Two rotor beams of a light hovering craft end near each corner of its foam deck. A brace there must tie them together and hold them up.

Take the brace's middle and the deck surface as datum:

- The beams are 5 x 5 mm, at right angles to each other and each at 45 degrees to the brace. Their undersides are 8 mm above the deck.
- Their centre lines cross the brace's line 29 mm either side of its middle, and each beam runs on 4 mm past the crossing.
- On each beam an upright plate, 12 mm wide, stands on the rotor side. Its near face is 2.5 mm from the crossing, measured along the beam.
- Nothing may rise above the beams' top.
- Each beam end may pull up with as much as 0.43 N.

Four are needed a year, for dry outdoor use.

The load is under half a newton a side, so the brace is mainly a locator. It is a cedar stick, 61 mm long, 3 mm thick and 13 mm tall, sawn to length and standing on edge on the deck. Its top is level with the beams'.

At each end a rebate 5 mm deep leaves a seat 8 mm up for the beam. The rebate's shoulder is cut at 45 degrees, so it lies flat along the beam's side instead of touching at a corner. About 0.15 mm of play there leaves room for glue. One milling pass along each shoulder clears the rebate.

The length is set by the upright plates: the ends run 1.5 mm past the beams' centre lines, and the nearest corner stays about 0.4 mm clear of the plate. The long bottom edge gives 61 x 3 mm of glue area on the foam.

The model, in CadQuery:

```python
"""Link. Stands on the panel; a rebate with a 45 degree shoulder at each end takes a beam. +y faces the craft's middle."""

import math
import cadquery as cq

GLUE = 0.3  # play of a glued housing, which takes up the scatter of saw and laser
BEAM_X = 181
BEAM_W = 5
BEAM_H = 5
BEAM_Z = 8  # the beams' undersides, above the deck
LINK_L, LINK_T, LINK_Y = 61, 3, 140
LINK_SHOULDER = (BEAM_X - LINK_Y - BEAM_W - GLUE) / math.sqrt(2)

link = (
    cq.Workplane("XY")
    .box(LINK_L, LINK_T, BEAM_Z, centered=(True, True, False))
    .faces(">Z")
    .workplane()
    .polyline([
        (-LINK_SHOULDER + LINK_T / 2, -LINK_T / 2),
        (LINK_SHOULDER - LINK_T / 2, -LINK_T / 2),
        (LINK_SHOULDER + LINK_T / 2, LINK_T / 2),
        (-LINK_SHOULDER - LINK_T / 2, LINK_T / 2),
    ])
    .close()
    .extrude(BEAM_H)
)

result = link
```
